Four of these bearing blocks hold the rocking axles of a warehouse robot's two wheel beams, so 4,000 are needed a year. The axle is the datum. Its bush is 28 mm outside and 15 mm long, with a 35 mm flange that lies against the block's inner face, 26.5 mm from the beam's middle; the axle ends at 45.5 mm. The block stands on a machined pad of the cast base, 69 mm below the axle, 84 by 22 mm, with its centre 62 mm in front. An opening for a swivelling caster begins 11 mm in front of the axle, so nothing can stand on the base further back. The axle pushes up with as much as 4.5 kN. Each beam is lowered onto the base complete with its blocks, which must find their places without adjustment.

The axle hangs over a hole in the base, so the block has to lean. Its foot is 82 mm long and ends 21 mm in front of the axle, clear of the caster's opening. From there the sides run as tangents to an eye of 21 mm radius.

All of it is one outline, so I mill it from 19.05 mm 6061-T6 plate, which just fills the space along the axle. The eye keeps 7 mm round the bush: 4.5 kN over 2 × 7 × 19 mm² is 17 MPa.

The upward pull tips the block about its front edge, 103 mm from the axle, and puts about 6.5 kN on the rear screw. Two M10 threads, 22 mm deep, take it from underneath, since the beam arrives with its blocks on. A reamed 6 mm dowel hole between them sets the position. The bore has a lead-in at both ends, so the same block serves on either side of a beam.

CAD program (build123d, mm):

```python
"""Bogie block. Screwed on from under the base. Its bush goes in from either side.
The axle runs along z through the origin; y is up, and x points to the robot's rear."""

from collections import namedtuple
from math import acos, atan2, cos, degrees, hypot, radians, sin
from build123d import *

X, Y, Z = Vector(1, 0, 0), Vector(0, 1, 0), Vector(0, 0, 1)
SIDES = (-1, 1)  # front and rear in x
MIDDLE = [(0, 0)]
Holes = namedtuple("Holes", "face at d depth kind blind sink counter", defaults=("drill", False, 0, None))


def polar(r, angle, about=(0, 0)):
    return about[0] + r * cos(radians(angle)), about[1] + r * sin(radians(angle))


def top(z):
    return Plane.XY.offset(z)


def under(z, at):
    """A face that looks toward -z, and the points in it."""
    return Plane((0, 0, z), X, -Z), [(x, -y) for x, y in at]


def seat(d, depth, face, at=MIDDLE):
    """A bored seat with its lead-in."""
    return Holes(face, at, d, depth, sink=d + 2 * LEAD)


THICK_T = 19.05
PITCH = {3: 0.5, 4: 0.7, 5: 0.8, 6: 1, 8: 1.25, 10: 1.5}
LEAD = 0.5  # lead-in chamfers
BOGIE_AT = (215, 125)
BOSS_Z = 56
BOGIE_FOOT_X, BOGIE_BLOCK_L, BOGIE_BLOCK_R, BOGIE_BLOCK_FOOT, BOGIE_BLOCK_BOLT = 153, 82, 21, 19, 27
JOURNAL_BUSH_D = 28
BOGIE_BLOCK_H = BOGIE_AT[1] - BOSS_Z
BOGIE_BLOCK_SOLE = Plane((BOGIE_FOOT_X - BOGIE_AT[0], -BOGIE_BLOCK_H, THICK_T / 2), X, -Y)
BOGIE_BLOCK_HOLES = [Holes(BOGIE_BLOCK_SOLE, [(s * BOGIE_BLOCK_BOLT, 0) for s in SIDES], 10, 22, "tap", True), Holes(BOGIE_BLOCK_SOLE, MIDDLE, 6, 11, "ream", True)]
BOGIE_BLOCK_LEAD_IN = seat(JOURNAL_BUSH_D, THICK_T, *under(0, MIDDLE))
PEDESTAL_SEAT = seat(JOURNAL_BUSH_D, THICK_T, top(THICK_T))


def turned(profile, mode=Mode.ADD):
    """A profile of (radius, z) revolved about z."""
    with BuildSketch(Plane.XZ) as half:
        Polygon(*profile, align=None)
    revolve(half.sketch, Axis.Z, mode=mode)


def pilot_hole(holes):
    """Diameter and depth of the drill that goes before a tap or reamer."""
    if holes.kind == "tap":
        return round(holes.d - PITCH[holes.d] + 0.01, 1), holes.depth + holes.blind * 2.5 * PITCH[holes.d]
    if holes.kind == "ream":
        return round(holes.d - (0.2 if holes.d < 13 else 0.5), 1), holes.depth
    return holes.d, holes.depth


def hole_form(holes):
    """The room that one hole of a pattern takes."""
    r, (pilot_d, pilot_depth) = holes.d / 2, pilot_hole(holes)
    mouth = [(holes.sink / 2, 0), (r, r - holes.sink / 2)] if holes.sink else [(r, 0)]
    if holes.counter:
        mouth = [(holes.counter[0] / 2, 0), (holes.counter[0] / 2, -holes.counter[1]), (r, -holes.counter[1])]
    tip = [(pilot_d / 2, -holes.depth), (pilot_d / 2, -pilot_depth)] if pilot_depth > holes.depth else []
    with BuildPart() as form:
        turned([(0, 0), *mouth, (r, -holes.depth), *tip, (0, -pilot_depth)])
    return form.part


def drill(patterns):
    forms = [(holes, hole_form(holes)) for holes in patterns]
    add([holes.face.location * Pos(*p) * form for holes, form in forms for p in holes.at], mode=Mode.SUBTRACT)


def bogie_block_side():
    """The eye, at the origin, leans out behind the foot and over the caster's sweep."""
    front, rear = (BOGIE_BLOCK_SOLE.origin.X + s * BOGIE_BLOCK_L / 2 for s in SIDES)
    toe, heel = (front, BOGIE_BLOCK_FOOT + 12 - BOGIE_BLOCK_H), (rear, BOGIE_BLOCK_FOOT - BOGIE_BLOCK_H)
    a, b = (polar(BOGIE_BLOCK_R, degrees(atan2(y, x) + s * acos(BOGIE_BLOCK_R / hypot(x, y)))) for (x, y), s in zip((toe, heel), SIDES))
    return [a, toe, (front, -BOGIE_BLOCK_H), (rear, -BOGIE_BLOCK_H), heel, b]


side = bogie_block_side()
with BuildPart() as part:
    with BuildSketch() as outline:
        with BuildLine():
            Polyline(*side)
            ThreePointArc(side[-1], (BOGIE_BLOCK_R, 0), side[0])
        make_face()
        for corners_at, r in ((side[2:4], 1), ((side[1], side[4]), 10)):
            fillet([outline.vertices().sort_by_distance((*p, 0))[0] for p in corners_at], r)
    extrude(amount=THICK_T, dir=Z)
    drill([PEDESTAL_SEAT, *BOGIE_BLOCK_HOLES])
    drill([BOGIE_BLOCK_LEAD_IN])

result = part.part
```
